- Keeps a switch's main compression spring straight and passes its force to a pin. Two identical guides lie flat on each other, head to tail, inside the spring: 800 a year.
- The spring acts between two parallel 8 mm pins, 81.2 mm apart at either end of the stroke and 76 mm at dead centre. Each guide pushes on one pin and slides past the other.
- Each pin has 6.6 mm of length for both guides.
- Spring: 16 mm bore, 570 N at the ends of the stroke, 1,070 N at dead centre. It ends on washers 30 mm in diameter, 17 mm bore, 3 mm thick. The washers' outer faces are 14.5 mm from the pins.
- For fitting, a 3 mm keeper pin must hold the spring squeezed at the 81.2 mm spacing, and then be drawn out.

Both guides share the spring's 16 mm bore, which fixes their section. Two 3 mm plates, 14.3 mm wide with a 0.2 mm gap, measure 15.6 mm across the corners, so they just slide inside.

Each has an 8.3 mm hole for its own pin and a slot for the other. That pin comes within 76 mm at dead centre, and the slot's end leaves 1 mm to spare.

Shoulders 26 mm wide take the washer. Less their 1 mm corner radii they bear on 2 × 3.5 × 3 = 21 mm², so 1,070 N gives 51 MPa. Only the short piece between shoulder and pin carries this force; the long tail merely guides, so it can't buckle. S235 is enough.

A 3.2 mm hole in the nose takes the keeper, which lands against the end of the other guide's slot at exactly the fitted length.

The flat outline is laser cut, and one drawing serves both guides.

CAD program (CadQuery, mm):

```python
"""Spring guide. Two lie head to tail inside the main spring. For fitting, a 3 mm keeper pin through one's nose and the other's slot holds it squeezed.."""

import math

import cadquery as cq

PLATE = 3
PIN_HOLE = 8.3
BAIL = cq.Vector(272, 350)
SWING = 10
CRANK = 130
TOGGLE = 76
SEAT = 17.5
SEAT_T = 3
KEEPER = 9
CRANK_PIN = BAIL + cq.Vector(-CRANK * math.cos(math.radians(SWING)), CRANK * math.sin(math.radians(SWING)))
POST = BAIL - cq.Vector(CRANK + TOGGLE, 0)


def patch(xs, width, r):
    return (
        cq.Workplane("XY")
        .moveTo(sum(xs) / 2, 0)
        .rect(xs[1] - xs[0], width)
        .extrude(PLATE)
        .edges("|Z")
        .fillet(r)
    )


reach = (POST - CRANK_PIN).Length + KEEPER + 1.5
slot_start, slot_end = TOGGLE - 1, reach - PIN_HOLE / 2

result = (
    patch((-KEEPER - 5, reach + 5), 14.3, 3)
    .union(patch((-5, SEAT - SEAT_T), 20, 1))
    .union(patch((6, SEAT - SEAT_T), 26, 1))
    .pushPoints([((slot_start + slot_end) / 2, 0)])
    .slot2D(slot_end - slot_start + PIN_HOLE, PIN_HOLE)
    .cutThruAll()
    .pushPoints([(0, 0)])
    .circle(PIN_HOLE / 2)
    .cutThruAll()
    .pushPoints([(-KEEPER, 0)])
    .circle(3.2 / 2)
    .cutThruAll()
)
```
